A pallet robot's drive wheel needs a running surface on its iron rim. The axle runs 100 mm above the floor. Measured from the middle of its width, the rim has a crest 186 mm in diameter out to 25 mm each side, then a shoulder 170 mm in diameter out to 30 mm. The wheel carries up to about 3.5 kN, pulls 470 N continuously and 1,150 N at its peak, and stops, starts and turns on the spot all day on smooth, dusty concrete. It must not work loose sideways. 3,000 are needed a year.

The surface has to grip, wear slowly and stay on the rim when the wheel scrubs in a turn. I use polyurethane of 95 Shore A, injected straight onto the blasted and primed rim, so the bond covers the whole contact and there is no ring to press on.

The axle height sets the outside at 200 mm, which leaves 7 mm of material over the crest. The tread is 60 mm wide and wraps down both sides of the crest as walls 5 mm thick, to the 170 mm shoulders. Side forces then press a wall against iron instead of only shearing the bond. The outer edges are rounded to 5 mm, so that they don't dig in when the wheel pivots; 50 mm of flat running width remains. The mould parts at the middle of the width.

The part in CadQuery (millimetres):

```python
"""Tread."""

import cadquery as cq

WHEEL_D = 200
WHEEL_W = 60
RIM_D = 170

TREAD_T, SIDEWALL_T = 7, 5  # the tyre wraps round the rim's crest

crest, side = WHEEL_D / 2 - TREAD_T, WHEEL_W / 2 - SIDEWALL_T
rim_crest = cq.Workplane("XY").circle(crest).extrude(side, both=True)

result = (
    cq.Workplane("XY")
    .circle(WHEEL_D / 2)
    .extrude(WHEEL_W / 2, both=True)
    .edges("%CIRCLE and (>Z or <Z)")
    .fillet(5)
    .faces(">Z")
    .workplane(origin=(0, 0, 0))
    .hole(RIM_D)
    .cut(rim_crest)
)
```
